The cutting deck of a rotary mower needs a side wall on its left and on its right, 400 pieces a year, to stop stones thrown by the blades. The datum is the spindle's axis and the deck plate's top face. The blades sweep a radius of 400 mm at 91 m/s, with their undersides 78 mm below the datum. The deck plate is 4 mm thick with a round edge at 412 mm radius. On each side the wall runs from 21 to 122 degrees, counted from the rear, and meets a flat wall at either end. A moving rubber track passes 425 mm from the deck's centre line.

Stones leave the blades sideways and low, so the wall has to pass below the cutting edge. It hangs under the deck plate and ends 88 mm below the datum, about 10 mm lower than the blades.

I cut a plain strip 84 mm high from 3 mm S235, roll it to an inside diameter of 820 mm and weld it to the deck. Rolling needs no tool of its own. The tips then clear the wall by 10 mm, and its outside, at 413 mm, stays 12 mm from the track. It also stands 1 mm outside the plate's edge, which leaves a corner for the weld.

The strip covers 101 degrees and has no holes or notches, so the same piece fits both sides.

CAD program (CadQuery, mm):

```python
"""Rim half."""

import cadquery as cq

DECK_D = 826
DECK_T = 4
RIM_T, RIM_H, RIM_ARC = 3, 88, (21, 122)  # each side's wall, in degrees from the rear; it reaches 10 below the blades

RIM_HALF = (RIM_ARC[1] - RIM_ARC[0]) / 2
d = DECK_D - 2 * RIM_T
t = RIM_T
top = -DECK_T
height = RIM_H - DECK_T
half = RIM_HALF

strip = (
    cq.Workplane("XZ")
    .polyline([(d / 2, top), (d / 2 + t, top), (d / 2 + t, top - height), (d / 2, top - height)])
    .close()
    .revolve(2 * half, (0, 0, 0), (0, 1, 0))
    .rotate((0, 0, 0), (0, 0, 1), -half)
)

result = strip
```
